The spout of a basin mixer is a 25 mm tube that must turn in the tap's body without leaking, and this part is its lower end. Measured from the ledge that carries the spout, the body has a 25 mm bore from -2 down to -16.5 mm, with a lead-in above it; a split thrust ring, 22.6 mm in bore and 1.6 mm thick, rests on the ledge, and the tube ends at +9.5 mm, reamed to 23.1 mm for 8.5 mm. Two 21 x 2 O-rings seal it against mixed water at up to 65 °C, a push on the spout loads its foot with about 290 N sideways, and the yearly need is 20,000.

One piece has to be journal, seal carrier and joint, so it is turned from CW617N brass tube and brazed into the spout. A 23 mm lap, 8 mm long, leaves a 0.05 mm gap for the solder, and a shoulder stops it against the tube's end.

The journal is 24.9 mm, which gives 0.05 mm of play all round. Two grooves turned to 21.8 mm leave the O-rings 1.6 mm, a squeeze of 20%. Both lie below the bore's lead-in, so the rings seal on the plain bore. A 1 mm chamfer eases the foot in.

The thrust ring's groove is 22.4 mm across and 1.7 mm wide, 0.1 mm more than the ring. The 19 mm waterway leaves 1.4 mm of wall under the O-rings. The journal stays bare brass, since plating would take up part of its play.

CAD program (CadQuery, mm):

```python
"""Spigot. The spout's journal, with two O-ring grooves and one for the split ring.

Heights are measured from the basin's top; the ledge that carries the spout is at STEP_Z.
"""

import cadquery as cq

PLAY = 0.1
TUBE_D = 25
TUBE_WALL = 1
LAP_D = TUBE_D - 2 * TUBE_WALL
SPIGOT_LAP = 8
WATERWAY_D = 19
STEP_Z = 74.5
SPIGOT_D, SPIGOT_LEAD, SPIGOT_Z, TUBE_Z = TUBE_D - PLAY, 1, 60, 84
SPIGOT_GLANDS, SPIGOT_GLAND_D, SPIGOT_GLAND_W = (63, 68), 21.8, 2.65
SPLIT_BORE = 22.6
SPLIT_T = 1.6
SPLIT_GROOVE_D, SPLIT_GROOVE_W, SPLIT_GROOVE_Z = SPLIT_BORE - 2 * PLAY, SPLIT_T + PLAY, STEP_Z - PLAY


def groove(d, z, width):
    """A groove turned down to d, from z upward."""
    return cq.Workplane("XY", origin=(0, 0, z)).circle(d).circle(d / 2).extrude(width)


spigot = (
    cq.Workplane("XY", origin=(0, 0, SPIGOT_Z))
    .circle(SPIGOT_D / 2)
    .extrude(TUBE_Z - SPIGOT_Z)
    .faces("<Z")
    .chamfer(SPIGOT_LEAD)
    .faces(">Z")
    .workplane()
    .circle(LAP_D / 2)
    .extrude(SPIGOT_LAP)
    .faces(">Z")
    .workplane()
    .hole(WATERWAY_D)
)
for z in SPIGOT_GLANDS:
    spigot = spigot.cut(groove(SPIGOT_GLAND_D, z, SPIGOT_GLAND_W))
spigot = spigot.cut(groove(SPLIT_GROOVE_D, SPLIT_GROOVE_Z, SPLIT_GROOVE_W))

result = spigot
```
